This is the tub of an outdoor gravity drinker for hens. Heights are from the ground, widths from the centre.

- Hold at least 16 L; stand, or hang full for weeks (190 N).
- Six cups, two each on front, left and right, 114 mm apart, 79 mm up, axes dipping 4 degrees outward. Each has a 10 mm shank, a 13.5 mm long M10 stem and a 10 mm high nut inside. Its sealing ring, 16 mm across, needs a flat wall; its bowl hangs 44 mm below the stem.
- Wire handle, 4 mm, pivoting left and right at 272 mm. Heads of 6.5 × 2 mm have their inner faces at ±138.7 mm. Each end pulls up with 95 N and pushes inward with 45 N, and is fitted without tools.
- The lid rests at 286.5 mm. Its skirt is 296 mm square inside, with 90 mm beads at front and back whose tips stand at ±147 mm, 268.4 mm up. They must catch, and a finger must reach the lid's edge.
- Sun, drinking water; 50,000 a year.

A large open tub with ears and catches, at 50,000 a year, suits injection moulding in UV-stabilised food-grade PP.

The walls lean 4 degrees. That gives the cups their dip, releases the mould and leaves a flat seat at each hole. They are 2.2 mm thick. The rim and the wall beside it are 3.2 mm, against the handle's inward push.

Each ear is a keyhole: a 4.4 mm eye above a 3.6 mm throat, through which the 4 mm wire snaps upward. A saddle behind it lengthens the wire's seat to about 6 mm, so 95 N gives about 4.5 MPa. A rib on the wall, with its face at 138.4 mm, takes the head's push.

Lips at front and back stand out to 147.7 mm, 0.7 mm over the lid's beads. The cutouts below them are 110 mm wide, for a finger.

The ribbed floor is raised 6 mm inside a foot ring, clear of the gate's scar. The 10.2 mm cup holes are drilled, which saves slides on three walls.

The part in FreeCAD (millimetres):

```python
"""Bucket. A leaning tub on a stepped foot, with a ribbed floor and a ribbed, turned-down rim that has two ears."""

import FreeCAD as App
import Part
from FreeCAD import Vector
from math import cos, radians, tan

DRAFT = 1
FLAT = 201  # straight length of each side; the corner radii grow with the width
RIM_Z, TOP_HALF, LEAN = 286.5, 137.5, 4
FOOT_Z, FOOT_HALF, SHOULDER_R = 22, 115.5, 3
HOLE_Z, CUP_PITCH = 79, 114
WALL, HOLE_D = 2.2, 10.2
FLOOR_Z, FOOT_RING = 6, 2  # the ring keeps the gate's stub and the sagging floor off the ground
FLOOR_RIB_H, FLOOR_RIB_PITCH, FLOOR_RIBS = 4, 45, 4  # each way
GATE_PAD_D, GATE_PAD_H, DIMPLE_D = 14, 1, 4.5  # the sprue is drilled off, which leaves a dimple
RIM_DEPTH, RIM_R = 20, 3
RIM_T, BAND_H = 3.2, 40  # the rim, and the wall over this height, are thicker against the bail's inward push
RIB_T, RIB_DEPTH, RIB_PITCH = 1.5, 16, 180  # under the rim
CUTOUT_L, CUTOUT_H, CUTOUT_SLOPE = 110, 4, 60  # front and back, for the lid's catches and a finger
LIP_OUT, LIP_H = 0.5, 8  # over each cutout, where lid and rim give most easily
EAR_W, SADDLE_X, SADDLE_W = 16, 141, 3  # two ribs box in each ear, and a saddle behind the skirt lengthens the wire's seat
EYE_D, THROAT_W, MOUTH_W = 4.4, 3.6, 6  # a keyhole, open below: the wire snaps up through its throat
THRUST_X = 138.5  # a rib on the wall takes the bail's inward push
LID_HALF = 150
LID_WALL, LID_PLAY = 2, 0.8  # the skirt gives with the rim, which a full, hung bucket bows 2 out of square
CATCH_L = 90
RIM_HALF, LIP_Z = LID_HALF - LID_WALL - LID_PLAY, RIM_Z - RIM_DEPTH + CUTOUT_H
BAIL_Z = 272


def wall_half(z):
    """Half the bucket's outer width at a height."""
    return TOP_HALF - (RIM_Z - z) * tan(radians(LEAN))


CUPS = [App.Placement(Vector(0, 0, 0), App.Rotation(Vector(0, 0, 1), side))
        * App.Placement(Vector(wall_half(HOLE_Z), y, HOLE_Z), App.Rotation(Vector(0, 1, 0), LEAN))
        for side in (180, 270, 0) for y in (-CUP_PITCH / 2, CUP_PITCH / 2)]


def rounded_square(half, z):
    """The bucket's cross-section at a half width."""
    flat = FLAT / 2
    centres = [(flat, flat), (-flat, flat), (-flat, -flat), (flat, -flat)]
    arcs = [Part.makeCircle(half - flat, Vector(x, y, z), Vector(0, 0, 1), 90 * i, 90 * i + 90)
            for i, (x, y) in enumerate(centres)]
    edges = []
    for i, arc in enumerate(arcs):
        edges.append(Part.makeLine(arcs[i - 1].Vertexes[-1].Point, arc.Vertexes[0].Point))
        edges.append(arc)
    return Part.Wire(edges)


def tapered(half, z, to, taper=DRAFT, end_r=0):
    """A rounded square at height z that narrows toward height `to`, where its edge may be rounded."""
    end = rounded_square(half - abs(to - z) * tan(radians(taper)), to)
    block = Part.makeLoft([rounded_square(half, z), end], True, True)
    if end_r:
        end_edges = [e for e in block.Edges if all(abs(v.Z - to) < 1e-4 for v in e.Vertexes)]
        block = block.makeFillet(end_r, end_edges)
    return block


def rib(x0, x1, y, width, z, depth, taper=DRAFT):
    """A rib from x0 to x1 that hangs from height z and narrows downward."""
    outlines = []
    for inset, height in ((0, z), (depth * tan(radians(taper)), z - depth)):
        left, right = x0 + inset, x1 - inset
        front, back = y - width / 2 + inset, y + width / 2 - inset
        outlines.append(Part.makePolygon([
            Vector(left, front, height),
            Vector(right, front, height),
            Vector(right, back, height),
            Vector(left, back, height),
            Vector(left, front, height),
        ]))
    return Part.makeLoft(outlines, True, True)


def prism(points, along):
    """A polygon, extruded along a vector."""
    return Part.Face(Part.makePolygon(points + points[:1])).extrude(along)


def turned(part, angle):
    """The part, turned about the bucket's axis."""
    return part.rotated(Vector(0, 0, 0), Vector(0, 0, 1), angle)


def eyes():
    """The bail's keyholes, through the ears on the left and right."""
    below = BAIL_Z - RIM_Z + RIM_DEPTH
    length = RIM_HALF - SADDLE_X + 2
    x = SADDLE_X - 1
    eye = Part.makeCylinder(EYE_D / 2, length, Vector(x, 0, BAIL_Z), Vector(1, 0, 0))
    throat = Part.makeBox(length, THROAT_W, below, Vector(x, -THROAT_W / 2, BAIL_Z - below))
    flare = prism([
        Vector(x, -MOUTH_W / 2, BAIL_Z - below),
        Vector(x, MOUTH_W / 2, BAIL_Z - below),
        Vector(x, THROAT_W / 2, BAIL_Z - EYE_D / 2),
        Vector(x, -THROAT_W / 2, BAIL_Z - EYE_D / 2),
    ], Vector(length, 0, 0))
    keyhole = eye.fuse(throat).fuse(flare)
    return keyhole.fuse(keyhole.mirror(Vector(0, 0, 0), Vector(1, 0, 0)))


def cutouts():
    """The shallow gaps in the front and back of the rim's skirt."""
    top = CUTOUT_L / 2 - CUTOUT_H / tan(radians(CUTOUT_SLOPE))
    y, z = 2 * WALL - RIM_HALF, RIM_Z - RIM_DEPTH
    cutout = prism([
        Vector(-CUTOUT_L / 2, y, z),
        Vector(CUTOUT_L / 2, y, z),
        Vector(top, y, z + CUTOUT_H),
        Vector(-top, y, z + CUTOUT_H),
    ], Vector(0, -4 * WALL, 0))
    return cutout.fuse(cutout.mirror(Vector(0, 0, 0), Vector(0, 1, 0)))


drilled = True

skirt_z, band_z, across = RIM_Z - RIM_DEPTH, RIM_Z - BAND_H, WALL / cos(radians(LEAN))
reach, rib_end, rib_z = RIM_HALF - TOP_HALF + WALL, RIM_HALF - WALL / 2, RIM_Z - WALL

bucket = tapered(RIM_HALF, skirt_z, RIM_Z, end_r=RIM_R)
bucket = bucket.cut(tapered(RIM_HALF - RIM_T, skirt_z, RIM_Z - RIM_T, end_r=WALL / 2))

for y in (-RIB_PITCH / 2, RIB_PITCH / 2):
    rim_rib = rib(rib_end - reach, rib_end, y, RIB_T, rib_z, RIB_DEPTH, DRAFT / 2)
    for turn in (0, 90, 180, 270):
        bucket = bucket.fuse(turned(rim_rib, turn))

for x0, x1, y, width in (
    (SADDLE_X, rib_end, 0, SADDLE_W),
    (rib_end - reach, rib_end, -EAR_W / 2, WALL),
    (rib_end - reach, rib_end, EAR_W / 2, WALL),
    (TOP_HALF - RIM_T, THRUST_X, 0, SADDLE_W),
):
    ear_rib = rib(x0, x1, y, width, rib_z, RIM_DEPTH - WALL, DRAFT / 2)
    for turn in (0, 180):
        bucket = bucket.fuse(turned(ear_rib, turn))

bucket = bucket.removeSplitter()
bucket = bucket.fuse(tapered(wall_half(skirt_z), skirt_z, RIM_Z, -DRAFT)).removeSplitter()
bucket = bucket.fuse(tapered(wall_half(skirt_z), skirt_z, FOOT_Z, LEAN, SHOULDER_R))
bucket = bucket.fuse(tapered(FOOT_HALF, FOOT_Z, 0, end_r=WALL / 2))
bucket = bucket.cut(tapered(wall_half(band_z) - across, band_z, FOOT_Z + WALL, LEAN, WALL / 2))
bucket = bucket.cut(tapered(wall_half(band_z) - across, band_z, RIM_Z, -DRAFT))
bucket = bucket.cut(tapered(FOOT_HALF - WALL, FOOT_Z + WALL, FLOOR_Z + WALL, end_r=WALL / 2))
bucket = bucket.removeSplitter()

rim_top = max(bucket.Faces, key=lambda face: face.CenterOfMass.z)
mouth = min(rim_top.Wires, key=lambda wire: wire.BoundBox.XLength)
bucket = bucket.makeFillet(RIM_R, mouth.Edges)
bucket = bucket.cut(tapered(FOOT_HALF - FOOT_RING - WALL / 4, 0, FLOOR_Z, end_r=WALL / 2))

for i in range(FLOOR_RIBS):
    y = (i - (FLOOR_RIBS - 1) / 2) * FLOOR_RIB_PITCH
    floor_rib = rib(FOOT_RING / 2 - FOOT_HALF, FOOT_HALF - FOOT_RING / 2, y, RIB_T, FLOOR_Z, FLOOR_RIB_H)
    for turn in (0, 90):
        bucket = bucket.fuse(turned(floor_rib, turn))

gate_pad = Part.makeCylinder(GATE_PAD_D / 2, GATE_PAD_H, Vector(0, 0, FLOOR_Z + WALL))
lip = prism([
    Vector(-CATCH_L / 2, RIM_HALF - LIP_OUT, LIP_Z),
    Vector(-CATCH_L / 2, RIM_HALF + LIP_OUT, LIP_Z),
    Vector(-CATCH_L / 2, RIM_HALF - LIP_OUT, LIP_Z + LIP_H),
], Vector(CATCH_L, 0, 0))
lips = lip.fuse(lip.mirror(Vector(0, 0, 0), Vector(0, 1, 0)))
bucket = bucket.fuse(gate_pad).fuse(lips).cut(cutouts()).cut(eyes())

if drilled:
    for cup in CUPS:
        start = cup.multVec(Vector(-2 * WALL, 0, 0))
        axis = cup.Rotation.multVec(Vector(1, 0, 0))
        bucket = bucket.cut(Part.makeCylinder(HOLE_D / 2, 4 * WALL, start, axis))
    dimple = Part.makeCone(DIMPLE_D / 2, 0, 0.3 * DIMPLE_D, Vector(0, 0, FLOOR_Z))
    bucket = bucket.cut(dimple)

result = bucket.removeSplitter()
Part.show(result)
```
